A light mast on a robot swings 90 degrees forward or back when it is knocked, and one spring must bring it upright from either side. Datum: the pivot's axis.

- A finger on the mast and a fixed post, both 14 wide, stand in line on one side of the axis. The finger lies at radius 30 to 34, the post from 36 to 66.
- The coil sits on a 34 mm arbor, in a space 35 long.
- The mast's weight gives up to 1.1 N m, friction 0.8.
- The mast's tip is 894 from the axis and should yield to 6 N.
- Outdoors; 20 a year.

A torsion spring with crossed legs works both ways. Its legs press on finger and post from both sides. Whichever way the mast swings, the finger takes one leg along and the post holds the other.

It is made of 3.5 mm spring wire, as fitted 7 turns at a mean diameter of 41, and zinc flake coated. The rate is 206,000 × 3.5⁴ / (64 × 41 × 7) = 1.68 N m per radian. Wound 60 degrees ahead, it gives 1.8 N m upright, above the friction. The model shows it wound so. It must be coiled with 6.83 turns at a mean diameter of 42, one leg 60 degrees short of lying parallel to the other; coiled as drawn, it would give nothing upright. At 90 degrees of swing it gives 4.4, against 1.9 of weight and friction, and 4.9 N at the tip. The wire then sees about 1,050 MPa, which a cycling test should confirm.

Fully wound, the coil still measures about 36 inside, clear of the arbor. The pitch of 3.9 leaves room for the extra quarter turn. The legs reach out to 48, past the finger and well on to the post.

The model, in FreeCAD:

```python
"""Centring spring as fitted, wound 60 degrees ahead; not its free shape.

z runs outward along the pivot's axis, the arbor's space from z = -60 to -25; finger and post stand toward -y.
"""

import math

import FreeCAD as App
import Part
from FreeCAD import Vector

FINGER_W = 14
CENTRING_WIRE, CENTRING_D, CENTRING_COILS, CENTRING_PITCH, CENTRING_LEG, CENTRING_Z = 3.5, 41, 7, 3.9, 48, -29
CENTRING_KNEE = (FINGER_W + CENTRING_WIRE) / 2


def centring_legs():
    """The tips of the spring's legs, which cross and press on finger and post from both sides."""
    return Vector(-CENTRING_KNEE, -CENTRING_LEG, CENTRING_Z - CENTRING_COILS * CENTRING_PITCH), Vector(CENTRING_KNEE, -CENTRING_LEG, CENTRING_Z)


def knee_points(tip):
    """Start, middle and end of the quarter bend from the coil to the leg with this tip."""
    s = math.sqrt(0.5)
    return (
        Vector(0, -r, tip.z),
        Vector(tip.x * s, -r - bend * (1 - s), tip.z),
        Vector(tip.x, -r - bend, tip.z),
    )


(first, last), r, bend = centring_legs(), CENTRING_D / 2, CENTRING_KNEE

coil = Part.makeHelix(CENTRING_PITCH, last.z - first.z, r)
coil.translate(Vector(0, 0, first.z))
coil.rotate(Vector(0, 0, 0), Vector(0, 0, 1), -90)

# from the first tip through the coil to the last
a, b, c = knee_points(first)
d, e, f = knee_points(last)
path = Part.Wire([
    Part.LineSegment(first, c).toShape(),
    Part.Arc(c, b, a).toShape(),
    coil.Edges[0],
    Part.Arc(d, e, f).toShape(),
    Part.LineSegment(f, last).toShape(),
])

profile = Part.Wire([Part.Circle(first, Vector(0, 1, 0), CENTRING_WIRE / 2).toShape()])
result = path.makePipeShell([profile], True, False)
Part.show(result)
```
